This piece closes the right flank of an indoor delivery robot's barrel body beside its turning door, and takes only knocks from hands and luggage. From the upright axis at floor level (y rearward, right is −x, in mm), it runs from the front shell's edge at y = 0 to a free edge at y = 150 at the bottom and 139 at z = 822, and from the rear shell's top at z = 620 to the top cover, whose 212 radius rim, centred on y = −5, lies on a plane through z = 879 that falls 12 degrees rearward. Its skin continues theirs at 215 to 217 radius, the door turns inside at 199, a steel rail 34 wide, centred on y = 0, has its outer face at x = −210 up to z = 862, leans inward above that and offers M3 threads at y = 9, z = 645 and 750, a side strip that covers the front seam and these screws has a 10.6 boss that passes through the seam at y = 0, z = 720, the rear shell has a screw boss at (−170, 119, 612), and 1,500 are needed a year.

A curved skin that must run flush into three neighbours, 1,500 times a year, is a moulding: ABS with a 3 mm wall. At the free edge the wall turns inward as a door jamb and ends at 201.5 mm radius, which leaves the leaf 2.5 mm.

Two screws alone would leave the far edge loose, so the cheek is held at three places. Countersunk screws go into the rail, with two ribs under each head that bear on the steel, so tightening doesn't pull the skin in. A tongue 5 mm high stands inside the top cover's rim and keeps the upper edge from springing out. At the bottom, a cored foot carries a tab that hangs inside the rear shell and is screwed to its boss.

Ribs and foot taper along y, the way the mould opens. The countersunk holes run across that, so they are drilled in a jig afterwards and the mould needs no slides for them.

The part in CadQuery (millimetres):

```python
"""Right cheek."""

import math
import cadquery as cq

WALL = 3
SEAM = 0.3  # gap between two shells
SHUT_OFF = 4
COVE = WALL / 2
BODY_Z = 241
SILL_Z = 620
BODY_R = 240.5
FLANK = [(BODY_R, BODY_Z), (230, 300), (220, 410), (216, 550), (215, 690), (215.8, 800), (218.3, 910)]  # radius and height of the body's outline
NECKLINE = [(-245, 700), (-216, 724), (-200, 740), (-185, 764), (-171, 798), (-157, 834), (-140, 865), (-119, 887), (-95, 896), (-68, 895)]  # y, z of the shells' swept edge
BIB_LINE = [(139, 822), (143, 720), (150, 620), (160, 555), (174, 492), (190, 442), (204, 405), (224, 352), (250, 290)]
CORNER_Y = 112
BIB_R = 204
CREASE_Z, CREASE_TILT = 879, 12  # plane of the top cover's lower edge
CREASE_R, CREASE_Y = 212, -5
BOSS_D = 10.6
STRIP_BOSS_ZS = (470, 570, 720)
CHEEK_FOOT, FOOT_SIDE, TONGUE_Y, TONGUE_H, TONGUE_T = (170, 119, 612), 4, (26, 110), 5, 2.6  # what ties a cheek to the rear shell and the top cover
DOOR_R = 199
DOOR_GAP = 2.5
RAIL_X = 210
RAIL_W = 34
RAIL_KNEE = 862
SHELL_SCREW_Y = 9
CHEEK_SCREW_ZS = (645, 750)
SHELL_SINK = 7.3
CLEAR = {3: 3.4, 4: 4.5, 5: 5.5, 6: 6.6}  # clearance holes
AHEAD = (0, -1, 0)
LEFT = (1, 0, 0)


def sin(a):
    return math.sin(math.radians(a))


def cos(a):
    return math.cos(math.radians(a))


def tan(a):
    return math.tan(math.radians(a))


def across(points, x0=-300, x1=300):
    """A (y, z) outline drawn out along x."""
    return cq.Workplane("YZ", origin=(x0, 0, 0)).polyline(points).close().extrude(x1 - x0)


def block(x0, x1, y0, y1, z0, z1):
    return cq.Workplane("XY").box(x1 - x0, y1 - y0, z1 - z0, centered=False).translate((x0, y0, z0))


def peg(at, way, d, length):
    """A round boss or bore from a point."""
    return cq.Workplane(obj=cq.Solid.makeCylinder(d / 2, length, cq.Vector(*at), cq.Vector(*way)))


def sunk_hole(at, d, sink, depth):
    """A countersunk hole towards -x, sink across where it enters."""
    return (
        cq.Workplane("XY", origin=at)
        .polyline([(1, 0), (1, sink / 2 + 1), (-(sink - d) / 2, d / 2), (-depth, d / 2), (-depth, 0)])
        .close()
        .revolve(360, (0, 0), (1, 0))
    )


def crease_z(y):
    return CREASE_Z - y * tan(CREASE_TILT)


def barrel(depth=0):
    """The waisted body; its surface starts at the front."""
    rings = [cq.Wire.makeCircle(r - depth, cq.Vector(0, 0, z), cq.Vector(0, 0, 1)) for r, z in FLANK]
    return cq.Workplane(obj=cq.Solid.makeLoft(rings)).rotate((0, 0, 0), (0, 0, 1), -90)


def body_r(z):
    """The body's radius at that height."""
    ray = cq.Edge.makeLine(cq.Vector(0, 0, z), cq.Vector(300, 0, z))
    return max(e.BoundingBox().xmax if e.geomType() != "LINE" else e.Length() for e in ray.intersect(barrel().val()).Edges())


def shell_screws(y, heights):
    """Where the screws under the side strips enter the skin."""
    return [(math.sqrt(body_r(z) ** 2 - y**2), y, z) for z in heights]


def sweep_cut(depth=0):
    """All that lies under the swept edge, which is one curve seen from the side."""
    fall = cq.Vector(cos(CREASE_TILT), -sin(CREASE_TILT))
    rise = (cq.Vector(*NECKLINE[1]) - cq.Vector(*NECKLINE[0])).normalized()

    def under(p, way):
        return p + cq.Vector(way.y, -way.x) * depth

    def lowered(line, tangents=None):
        """The points of a spline, each moved square to it."""
        points = [cq.Vector(*p) for p in line]
        curve = cq.Edge.makeSpline(points, tangents)
        run, moved = 0, []  # a spline's parameter is the sum of its chords
        for last, p in zip(points[:1] + points, points):
            run += (p - last).Length
            moved.append(under(p, curve.tangentAt(run, mode="parameter")))
        return moved

    front = lowered(NECKLINE, [rise, fall])
    back = lowered(BIB_LINE)
    corner = under(cq.Vector(CORNER_Y, NECKLINE[-1][1] - (CORNER_Y - NECKLINE[-1][0]) * tan(CREASE_TILT)), fall)
    profile = (
        cq.Workplane("YZ")
        .spline(front, tangents=[rise, fall])
        .lineTo(corner.x, corner.y)
        .spline([corner, back[0]], tangents=[fall, cq.Edge.makeSpline(back).tangentAt(0)])
        .spline(back)
        .lineTo(270, 200)
        .lineTo(-270, 200)
        .close()
        .val()
    )
    face = cq.Face.makeFromWires(profile).clean()  # joins the corner and the bib line into one smooth edge
    left, right = (cq.Workplane(obj=cq.Solid.extrudeLinear(face, cq.Vector(x, 0, 0))) for x in (270, -270))
    return left.union(right)


def plan_circle(r, y, rise=0):
    """An outline parallel to the crease that is round seen from above."""
    plane = cq.Plane((0, y, crease_z(y) + rise), (0, cos(CREASE_TILT), -sin(CREASE_TILT)), (0, sin(CREASE_TILT), cos(CREASE_TILT)))
    return cq.Workplane(plane).ellipse(r / cos(CREASE_TILT), r).val()


def screw_ribs(heights):
    """Two ribs under each shell screw's head, which bear on the seam rail."""
    skin = barrel(WALL / 2)
    return [
        across([(0, z + dz - 0.7), (45, z + dz - 1.2), (45, z + dz + 1.2), (0, z + dz + 0.7)], RAIL_X, RAIL_X + 12).intersect(skin)
        for z in heights
        for dz in (-2.7, 2.7)
    ]


def shell_holes(y, heights):
    return [sunk_hole(p, 3.4, SHELL_SINK, 8) for p in shell_screws(y, heights)]


def seam_notches():
    """Half holes in the shells' edges, which locate the side strips' bosses."""
    return [peg((-300, 0, z), LEFT, BOSS_D + 0.8, 600) for z in STRIP_BOSS_ZS]


def drum(r, z0, z1):
    """An upright cylinder whose surface starts at the front."""
    return cq.Workplane("XY", origin=(0, 0, z0)).circle(r).extrude(z1 - z0).rotate((0, 0, 0), (0, 0, 1), -90)


def jacket(depth=0):
    """The rear half of the body, under the swept edge."""
    return (
        barrel(depth)
        .intersect(sweep_cut(depth))
        .intersect(block(-270, 270, SEAM / 2 - depth, 270, 0, 950))
        .edges()
        .filter(lambda e: e.geomType() == "BSPLINE" and e.positionAt(0.5).y > 1 and e.positionAt(0.5).z > BODY_Z + 1)
        .fillet(COVE if depth else 2)
    )


def cheek_body(depth=0):
    frame = drum(BIB_R + 0.5 - depth, 800, 900).intersect(
        across([(90, 800), (137, 800), (137, crease_z(137) - SEAM), (90, crease_z(90) - SEAM)])
    )  # door frame behind the round corner
    return jacket(depth).union(frame).intersect(block(100, 270, -9, 270, SILL_Z + SEAM - depth, 950))


def cheek_tongue():
    """Stands on the ledge, inside the top cover's rim, which so holds the cheek in."""
    r, (front, rear) = CREASE_R - WALL - SEAM / 2, TONGUE_Y

    def bowl(low, high):
        return cq.Workplane(obj=cq.Solid.makeLoft([plan_circle(low, CREASE_Y, -1), plan_circle(high, CREASE_Y, TONGUE_H)], True))

    return (
        bowl(r, r - 1)
        .cut(bowl(r - TONGUE_T, r - TONGUE_T + 0.2))
        .intersect(across([(front, 840), (rear, 840), (rear - 2, 900), (front + 2, 900)], 0))
    )


def cheek_foot():
    """A cored bracket beside the door jamb, with a tab that hangs inside the rear shell."""
    (x, y, z), low = CHEEK_FOOT, SILL_Z + SEAM

    def section(run):
        side, grow = -FOOT_SIDE - run * tan(SHUT_OFF), run * tan(0.6)
        corners = ((side, -grow), (12, -grow), (12, 2.2 + grow), (grow - 2, 2.2 + grow), (grow - 2, 12 - grow), (12, 12 - grow), (12, 14 + grow), (side, 14 + grow))
        return cq.Wire.makePolygon([cq.Vector(x + dx, y - WALL + run, low + dz) for dx, dz in corners], close=True)

    tab = block(x - FOOT_SIDE, x + 12, y - WALL, y, z - 5, low + 1).intersect(barrel(WALL + SEAM))
    return (
        cq.Workplane(obj=cq.Solid.makeLoft([section(0), section(22)], True))
        .intersect(cheek_body(1).intersect(block(0, 270, 0, 270, low, 950)))
        .union(tab)
        .cut(peg(CHEEK_FOOT, AHEAD, CLEAR[3], WALL))
    )


def cheek_room():
    """The room inside, under the ledge."""
    crease = cq.Plane((0, 0, CREASE_Z), (1, 0, 0), (0, sin(CREASE_TILT), cos(CREASE_TILT)))

    def coved(e):
        p = e.positionAt(0.5)
        return p.y > 1 and p.z > SILL_Z and math.hypot(p.x, p.y) > RAIL_X

    return (
        barrel(WALL)
        .intersect(sweep_cut(WALL))
        .intersect(block(100, 270, -9, 270, SILL_Z - WALL, 950))
        .cut(cq.Workplane(crease).workplane(offset=-SEAM - WALL).rect(600, 600).extrude(50 + SEAM + WALL))
        .edges()
        .filter(coved)
        .fillet(COVE)
    )


def make_left_cheek(drilled=True):
    cheek = cheek_body().cut(cheek_room()).cut(drum(DOOR_R + DOOR_GAP, 600, 900))
    for notch in seam_notches():
        cheek = cheek.cut(notch)

    # a ledge of full wall under the top cover
    ledge = cq.Solid.extrudeLinear(plan_circle(CREASE_R + SEAM, CREASE_Y, -SEAM), [], cq.Vector(0, 0, 20))
    cheek = cheek.cut(cq.Workplane(obj=ledge))

    # way for the seam rail
    cheek = cheek.cut(
        cq.Workplane("XY", origin=(0, 0, RAIL_KNEE))
        .polyline([(DOOR_R - 5, 0), (RAIL_X, 0), (RAIL_X - 1, RAIL_W / 2 + 1), (DOOR_R - 5, RAIL_W / 2 + 1)])
        .close()
        .extrude(30)
    )

    cheek = cheek.union(cheek_tongue()).union(cheek_foot())
    for rib in screw_ribs(CHEEK_SCREW_ZS):
        cheek = cheek.union(rib.intersect(block(-270, 270, SEAM / 2, 270, 0, 950)))
    if drilled:
        for hole in shell_holes(SHELL_SCREW_Y, CHEEK_SCREW_ZS):
            cheek = cheek.cut(hole)
    return cheek


drilled = True

result = make_left_cheek(drilled).mirror("YZ")
```
